Design the core of a model aircraft's right wing between 296 and 692 from the centreline. The inner panel and the tip cap butt against its ends.

Heights are from the flat underside, distances aft from the nose. The upper surface is 18.6 high at 10, 27.6 at 61, 24.9 at 102 and 17.8 at 143. A carbon spar, Ø17.2, runs through at 60 aft, 10.7 up, and goes in from below. A 2 mm sheet closes the underside; then 0.1 cloth on 0.1 epoxy covers everything.

The aileron's nose reaches forward to 148 and needs a 0.8 gap. Its four Ø3 hinge shanks enter 13 up, at 335, 441, 547 and 653 out, and reach forward to 136. A servo sits in a frame 74.8 along the span by 62, centred 336.5 out and 102 aft; its lead comes from the root, through a channel in the inner panel's underside from 101 to 115 aft and up to 13 high.

Lift on this panel reaches 20 N. Keep it light. Two a year.

Solid, this core would be 1.36 litres, or about 200 g in rigid foam of 150 kg/m³. So it is routed from a block on both sides and hollowed from below.

The hollows run from 13 to 140 aft. Their roofs step up in 0.8 mm stages under the curved top and leave at least 2 of foam, measured upright. One bay, 75 long, takes the servo frame. Six more, 49.5 long, lie between 3 mm ribs. All have corners of radius 6 for the cutter.

A slot 17.3 wide with a round top lets the spar in from below. A rebate 2 deep, from 11 to 143, seats the closing sheet. A channel 14 wide crosses the ribs for the lead.

The rear face stands at 147. Epoxy and cloth bring it to 147.2, which leaves the 0.8 gap. Behind the hollows 7 mm of foam remains to hold the hinge shanks, in holes of 3.1.

CAD program (CadQuery, mm):

```python
"""Right outer panel."""

import math
import cadquery as cq

GLUE = 0.1
CHORD = 205
UPPER = [(0, 8.3), (2.6, 12.9), (10, 18.6), (20, 22.6), (41, 26.6), (61, 27.6), (82, 26.9), (102, 24.9), (123, 21.8), (143, 17.8), (164, 13), (184, 7.6), (CHORD, 1.5)]
LOWER = [UPPER[0], (2, 3.6), (5.5, 0.8), (10, 0)]
PANEL_JOINT = 296
TIP_JOINT = 692
CLOTH = 0.1
SKIN, ROOF, ROOF_STEP, RIB, CUTTER_R = 2, 2, 0.8, 3, 6
BAYS, SERVO_BAY = 6, (PANEL_JOINT + RIB, 374)
HOLLOW_U, LEDGE = (13, 140), (2, 3)  # the lower skin lies on a ledge before and behind the bays
SPAR_AT = (60, 10.7)
SPAR = (17.2, 16.2)
CHANNEL = (101, 115, 13)  # lead way: u from, u to, floor
AILERON_AXIS = (151, 13)
AILERON_NOSE = 3
AILERON_GAP = 0.8
AILERON_HINGES = [(PANEL_JOINT + TIP_JOINT) / 2 + (k - 1.5) * 106 for k in range(4)]
PANEL_END = AILERON_AXIS[0] - AILERON_NOSE - AILERON_GAP - GLUE - CLOTH
HINGE_D = 3
HINGE_LEAF = 15


def window(sketch, x, y, mode="s"):
    """A rectangle between two values on each axis of a sketch."""
    return sketch.push([(sum(x) / 2, sum(y) / 2)]).rect(x[1] - x[0], y[1] - y[0], mode=mode).reset()


def about(middle, size):
    return middle - size / 2, middle + size / 2


def surfaces():
    """The wing's upper surface and its chin, both from the nose."""
    upper, lower = [cq.Vector(*p) for p in UPPER], [cq.Vector(*p) for p in LOWER]
    return (cq.Edge.makeSpline(upper, tangents=[cq.Vector(0, 1), (upper[-1] - upper[-2]).normalized()], scale=False),
            cq.Edge.makeSpline(lower, tangents=[cq.Vector(0, -1), cq.Vector(1, 0)], scale=False))


def airfoil():
    upper, chin = surfaces()
    heel = cq.Vector(CHORD, 0)
    return cq.Wire.assembleEdges([
        chin,
        cq.Edge.makeLine(cq.Vector(*LOWER[-1]), heel),
        cq.Edge.makeLine(heel, cq.Vector(*UPPER[-1])),
        upper,
    ])


def bays():
    """Where each hollow bay of the wing panel begins and ends, along the span."""
    start = SERVO_BAY[1] + RIB
    pitch = (TIP_JOINT - start) / BAYS
    return [SERVO_BAY] + [(start + k * pitch, start + (k + 1) * pitch - RIB) for k in range(BAYS)]


def pockets():
    """The steps by which a bay's roof follows the upper surface, widest first: u from, u to, floor."""
    (front, back), upper, steps = HOLLOW_U, surfaces()[0], []
    points = [upper.positionAt(k / 1000) for k in range(1001)]
    floor = round(max(w for _, w in UPPER) - ROOF - ROOF_STEP / 4, 1)
    while not steps or steps[0][1] < back:
        under = [p.x for p in points if p.y >= floor + ROOF]
        steps = [(max(math.ceil(under[0]), front), min(math.floor(under[-1]), back), floor)] + steps
        floor = round(floor - ROOF_STEP, 1)
    return steps


def wing_section():
    """The outer panel ends before its aileron."""
    section = cq.Sketch().face(airfoil()).clean()
    window(section, (PANEL_END, CHORD + 1), (-1, 30))
    window(section, (HOLLOW_U[0] - LEDGE[0], HOLLOW_U[1] + LEDGE[1]), (-1, SKIN))
    window(section, about(SPAR_AT[0], SPAR[0] + GLUE), (0, SPAR_AT[1]))
    section.push([SPAR_AT]).circle((SPAR[0] + GLUE) / 2, mode="s").reset()
    window(section, CHANNEL[:2], (0, CHANNEL[2]))
    return section.clean()


def wing_panel():
    """A foam core, hollowed from below between its ribs and rebated for the lower skin."""
    panel = (
        cq.Workplane("YZ", origin=(PANEL_JOINT, 0, 0))
        .placeSketch(wing_section())
        .extrude(TIP_JOINT - PANEL_JOINT)
    )
    for u0, u1, floor in pockets():
        outline = cq.Sketch()
        for bay in bays():
            window(outline, bay, (u0, u1), "a")
        outline.vertices().fillet(CUTTER_R).reset()
        panel = panel.cut(cq.Workplane("XY").placeSketch(outline).extrude(floor))
    hinges = (
        cq.Workplane("XZ", origin=(0, *AILERON_AXIS))
        .pushPoints([(x, 0) for x in AILERON_HINGES])
        .circle((HINGE_D + GLUE) / 2)
        .extrude(HINGE_LEAF)
    )
    return panel.cut(hinges)


result = wing_panel().mirror("YZ")
```
